Heights are from the machined seat on the fixed base.
- Job: leads cables up through a turning joint and keeps the joint's grease away from them.
- Seat: an 80 mm bore with an O-ring step of 88 mm round it, and four M6 threads on a 108 mm circle.
- A lip seal, 80 × 100 × 10, turns round the pipe between 156 and 166 mm, at up to 110°/s.
- Round the seat there is a fixed bore of 140 mm. From 23 mm up, a part with a 96 mm bore spins; from 111 to 153 mm, one with an 84 mm bore.
- Inside go one 36 mm harness, two 11 mm leads and two 7 mm leads.
- 1,000 a year.

The seal and the spinning 84 mm bore leave one outside diameter: 80 mm, with 2 mm of air all round. A bore of 70 mm gives the cables room and leaves a 5 mm wall.

The foot is a flange of 130 mm, 8 mm thick. It covers the O-ring step and clears the 140 mm bore. With M6 heads on it the stack is 14 mm high, under the parts that start at 23 mm. A 6 mm spigot below, 0.04 mm under size, centres the pipe for the seal.

The top ends at 180 mm, 14 mm above the seal, so a little leaked grease doesn't run in. The bore's ends are chamfered for the cables. Outside, a smooth taper of 20° to the axis, 6.2 mm long, from 75.5 mm at the top to 80 mm, lets the lip on. A 1 mm chamfer would be too little: it starts at 78 mm, where a seal for an 80 mm shaft needs 75.5 mm or less, so the edge could cut the lip or fold it. The taper ends 7.8 mm above the seal.

At 110°/s the lip rubs at only 0.08 m/s, so turned C45 does without hardening. Hollow bar saves boring out the middle.

The part in CadQuery (millimetres):

```python
"""Cable pipe."""

import math
import cadquery as cq

SLIP = 0.04
CLEARANCE = {5: 5.5, 6: 6.6, 8: 9, 10: 11, 12: 13.5, 16: 17.5, 20: 24}

PIPE_D, PIPE_BORE = 80, 70
PIPE_TOP, LIP_START = 180, 75.5  # the pipe's top goes into the seal's lip without touching it, and a taper of 20 degrees then opens the lip
LIP_TAPER = (PIPE_D - LIP_START) / 2 / math.tan(math.radians(20))
PIPE_PROFILE = [
    # spigot
    ((PIPE_D - SLIP) / 2 - 1, -6),
    ((PIPE_D - SLIP) / 2, -5),
    ((PIPE_D - SLIP) / 2, 0),
    # flange
    (130 / 2 - 1, 0),
    (130 / 2, 1),
    (130 / 2, 7),
    (130 / 2 - 1, 8),
    # pipe
    (PIPE_D / 2, 8),
    (PIPE_D / 2, PIPE_TOP - LIP_TAPER),
    (LIP_START / 2, PIPE_TOP),  # the taper, in place of the outer edge's chamfer
    # bore
    (PIPE_BORE / 2 + 1, PIPE_TOP),
    (PIPE_BORE / 2, PIPE_TOP - 1),
    (PIPE_BORE / 2, -5),
    (PIPE_BORE / 2 + 1, -6),
]

piece = (
    cq.Workplane("XZ")
    .polyline(PIPE_PROFILE)
    .close()
    .revolve(360, (0, 0, 0), (0, 1, 0))
)

# Clearance holes in the flange
piece = (
    piece.copyWorkplane(cq.Workplane("XY", origin=(0, 0, 8)))
    .polarArray(108 / 2, 45, 360, 4)
    .hole(CLEARANCE[6], 8)
)

result = piece
```
